Needed: 4,000 a year of an upright plate that carries the front axle of a small tracked rover. One stands on each side of the deck. Coordinates in mm: y rearward from the front standoffs, z up from the deck's top.

- Axle: 3 mm steel, turning slowly if at all, at (-14.5, -11.7). The track pulls it rearward with 6 N a plate, or up to 22 N if a track jams.
- Deck: 3 mm thick. Two hooks stick out of its edge, at y = -8 to 9.5 and 22.5 to 40. Each has a throat 3.3 wide, open forward, with its floor at y = 0 and 30.5. Behind the second hook the deck's edge runs on through the plate's plane.
- A cross plate, 3 mm thick with its middle at y = -5.4, comes up from below. It has an ear at z = -6.5 to -15, which must lock this plate against sliding forward, without tools.
- The floor is 13.3 below the axle; keep 3 clear.
- A gearbox ear begins at y = 47.

The plate has to slip over the deck's hooks, slide back and stay there. Laser-cut 3 mm polycarbonate fits the throats and is tough enough for a sprung latch.

The front window is 17.8 × 3.3 mm, so a 17.5 mm hook passes through it. The rear one runs out through the tail as a fork that straddles the deck. The prongs are only 0.85 mm high at the tip, where the plate ends at y = 46, ahead of the gearbox ear. The axle's pull drives the plate into the throats.

A notch open at the bottom takes the cross plate's ear. Beside it a slit leaves a tongue 1.5 mm thick, with a barb that catches 0.6 mm under the ear. Over about 9 mm of length the tongue strains 3 × 1.5 × 0.6 / (2 × 9²) = 1.7%, which polycarbonate bears.

The nose is a 9.1 mm radius round a 3.2 mm axle hole. It stays 4.2 mm above the floor. The top arches 6.2 mm above the deck, which leaves material over the windows.

CAD program (FreeCAD, mm):

```python
"""Side plate, drawn lying flat: x here is the rover's y and y is its z, from the same origin; the thickness runs along z."""

from math import cos, radians, sin
import FreeCAD as App
import Part
from FreeCAD import Vector

IDLER_Y, IDLER_Z = -14.5, -11.7
RUNNING_BORE = 3.2
SHEET = 3
SLOT_PLAY = 0.3  # the sheet's thickness varies by up to 8%
HOOK_TIPS = (-8, 22.5)
HOOK_LENGTH = 17.5
HOOK_SLIDE = 8  # a side plate slides back this far under the hooks
NOSE_R, NOSE_TOP, NOSE_BOTTOM = 9.1, 117, 295  # round the axle; the angles at which the two arches leave it
SIDE_REAR, SIDE_TAIL = 46, 1  # the tail's straight end reaches this far above and below the deck
SIDE_TOP_END = (43, 3.8)
SIDE_BELLY_END = (41.5, -8.5)  # inboard of the track
LATCH_W, LATCH_SLIT = 1.5, 2.4
BARB, BARB_LENGTH = 0.6, 2
CROSS_Y = -5.4
CROSS_EAR_TOP, CROSS_EAR_BOTTOM = -6.5, -15


def polar(radius, angle):
    return radius * cos(angle), radius * sin(angle)


def tangent_arc(start, end, tangent):
    """The arc that leaves start along the unit vector tangent, and its direction at end."""
    chord = end - start
    along = chord / chord.Length
    to_middle = tangent + along
    middle = start + to_middle * (chord.Length / 2 / to_middle.dot(along))
    return Part.Arc(start, middle, end).toShape(), along * (2 * tangent.dot(along)) - tangent


slot = SHEET + SLOT_PLAY
on_nose = lambda angle: Vector(IDLER_Y, IDLER_Z, 0) + Vector(*polar(NOSE_R, radians(angle)), 0)

top_end, belly_end = Vector(*SIDE_TOP_END, 0), Vector(*SIDE_BELLY_END, 0)
tail_top, tail_bottom = Vector(SIDE_REAR, SIDE_TAIL, 0), Vector(SIDE_REAR, -SHEET - SIDE_TAIL, 0)
nose = Part.Arc(on_nose(NOSE_TOP), on_nose(180), on_nose(NOSE_BOTTOM)).toShape()
top, top_direction = tangent_arc(on_nose(NOSE_TOP), top_end, Vector(*polar(1, radians(NOSE_TOP - 90)), 0))
belly, belly_direction = tangent_arc(on_nose(NOSE_BOTTOM), belly_end, Vector(*polar(1, radians(NOSE_BOTTOM + 90)), 0))
tail = Part.LineSegment(tail_bottom, tail_top).toShape()
top_rear, _ = tangent_arc(top_end, tail_top, top_direction)
belly_rear, _ = tangent_arc(belly_end, tail_bottom, belly_direction)
outline = Part.Wire([nose, belly, belly_rear, tail, top_rear, top])
plate = Part.Face(outline).extrude(Vector(0, 0, SHEET))

plate = plate.cut(Part.makeCylinder(RUNNING_BORE / 2, SHEET, Vector(IDLER_Y, IDLER_Z, 0)))
for tip in HOOK_TIPS:
    corner = Vector(tip + HOOK_SLIDE, -SHEET / 2 - slot / 2, 0)
    plate = plate.cut(Part.makeBox(HOOK_LENGTH + SLOT_PLAY, slot, SHEET, corner))

# The cross plate's ear clicks into this notch and locks the side plate under the hooks
front, rear, low = CROSS_Y - slot / 2, CROSS_Y + slot / 2, IDLER_Z - NOSE_R
seat, catch = CROSS_EAR_TOP + SLOT_PLAY / 2, CROSS_EAR_BOTTOM - SLOT_PLAY
barb = rear - SLOT_PLAY / 2 - BARB
notch = Part.makePolygon([Vector(x, y, 0) for x, y in (
    (front, low), (rear, low), (rear, catch - BARB_LENGTH), (barb, catch), (rear, catch), (rear, seat), (front, seat),
    (front, low))])
plate = plate.cut(Part.Face(notch).extrude(Vector(0, 0, SHEET)))

# The slit behind the latch has a round top and runs out through the belly
slit_front, slit_rear = rear + LATCH_W, rear + LATCH_W + LATCH_SLIT
slit_shoulder = seat - LATCH_SLIT / 2
slit_sides = Part.makePolygon([
    Vector(slit_front, slit_shoulder, 0), Vector(slit_front, low, 0),
    Vector(slit_rear, low, 0), Vector(slit_rear, slit_shoulder, 0)])
slit_top = Part.Arc(
    Vector(slit_rear, slit_shoulder, 0),
    Vector((slit_front + slit_rear) / 2, seat, 0),
    Vector(slit_front, slit_shoulder, 0)).toShape()
slit = Part.Wire(slit_sides.Edges + [slit_top])
plate = plate.cut(Part.Face(slit).extrude(Vector(0, 0, SHEET)))

result = plate
Part.show(result)
```
